A tap switch inside an oil-filled tank is turned from outside through this spindle, which must keep the oil in and can't be drawn out. With heights from the cover's top, a fixed gland has a 14 mm bore from 17 to 45 and must lift off upward while the spindle stays. Above it a knob with a 14 mm bore, closed at 71, is held by a 5 mm cross pin at 60. Below, an insulating shaft begins at 0 with a socket 16 mm across and 25 deep, and a 5 mm pin at -12. Both pins lie 1.2 mm off the axis, the upper turned 15 degrees from the lower. The hand applies 10 N m, outdoors in rain. Yearly need: 150.

Rain above and a sliding seal below ask for a surface that won't rust, so I turn the spindle from 304 bar. The stem is 13.92 mm across, 0.08 under the gland's bore. Nothing above the collar is wider, so the gland lifts straight off.

An 18 mm collar from 0 to 16 can't enter the 14 mm bore, and leaves 1 mm of float under the gland. Two grooves at 27 and 35 take O-rings of 11 x 1.8 mm. Their room is 1.5 mm deep, a squeeze of 17%, and the second ring backs up the first. The groove's 11 mm core is the weakest section: 10 N m gives 38 MPa of shear.

The top tapers to 11 mm, so O-rings and gland start easily. But the O-rings must also pass the upper pin hole, whose mouths could cut them if they were left sharp. So these mouths have a round of 0.5 mm, and the grooves' edges one of 0.2 mm. The tail is 15.92 mm across and 24 long. One jig drills both offset pin holes, since their angle ties the lever's position to the switch.

The model, in CadQuery:

```python
"""Tap spindle. Earthed through knob and gland; its collar keeps it from being drawn up"""

import cadquery as cq

LEVER_TURN = 15
TAP_BOSS_H = 19
TAP_SPIGOT = 2
TAP_LEAD_IN = (0.6, 1.7)
TAP_SPINDLE, TAP_COLLAR, TAP_TAIL, TAP_TAIL_L, TAP_SPINDLE_TOP, TAP_FLOAT, TAP_PLAY = 14, 18, 16, 24, 70, 1, 0.08
TAP_COLLAR_H = TAP_BOSS_H - TAP_SPIGOT - TAP_FLOAT
TAP_SEAL = 11
TAP_GROOVE = 2.5
TAP_SEALS_Z = (27, 35)
TAP_MOUTH_ROUND, TAP_GROOVE_ROUND = 0.5, 0.2  # the O-rings slide on over the knob pin's hole and the grooves' edges
CROSS_PIN, PIN_OFFSET, KNOB_PIN_Z, TAIL_PIN_Z = 5, 1.2, 60, -12  # both pins lie off the axis, so that knob and shaft go on in one way only


def turned(profile):
    """A solid of revolution about z from (radius, z) corners."""
    return cq.Workplane("XZ").polyline(profile).close().revolve(360, (0, 0, 0), (0, 1, 0))


def ring(outer, inner, length):
    return cq.Workplane("XY").circle(outer / 2).circle(inner / 2).extrude(length)


def cross_pin(z):
    return cq.Workplane("XZ").center(PIN_OFFSET, z).circle(CROSS_PIN / 2).extrude(TAP_COLLAR / 2, both=True)


knob_pin = cross_pin(KNOB_PIN_Z).rotate((0, 0, 0), (0, 0, 1), LEVER_TURN)
tail_pin = cross_pin(TAIL_PIN_Z)

tail, collar, stem = (TAP_TAIL - TAP_PLAY) / 2, TAP_COLLAR / 2, (TAP_SPINDLE - TAP_PLAY) / 2
flare, lead = TAP_LEAD_IN
part = turned([
    (0, -TAP_TAIL_L), (tail - flare, -TAP_TAIL_L), (tail, lead - TAP_TAIL_L), (tail, 0), (collar, 0), (collar, TAP_COLLAR_H),
    (stem, TAP_COLLAR_H), (stem, TAP_SPINDLE_TOP - 3 * lead), (TAP_SEAL / 2, TAP_SPINDLE_TOP), (0, TAP_SPINDLE_TOP),
])
part = part.cut(knob_pin).edges("not(%LINE or %CIRCLE)").fillet(TAP_MOUTH_ROUND)  # only the hole's two mouths are neither
for z in TAP_SEALS_Z:
    part = part.cut(ring(TAP_SPINDLE, TAP_SEAL, TAP_GROOVE).translate((0, 0, z - TAP_GROOVE / 2)))
    groove = cq.selectors.BoxSelector((-TAP_COLLAR, -TAP_COLLAR, z - TAP_GROOVE), (TAP_COLLAR, TAP_COLLAR, z + TAP_GROOVE))
    part = part.edges(groove).edges(cq.selectors.RadiusNthSelector(-1)).fillet(TAP_GROOVE_ROUND)  # its two outer edges

result = part.cut(tail_pin)
```
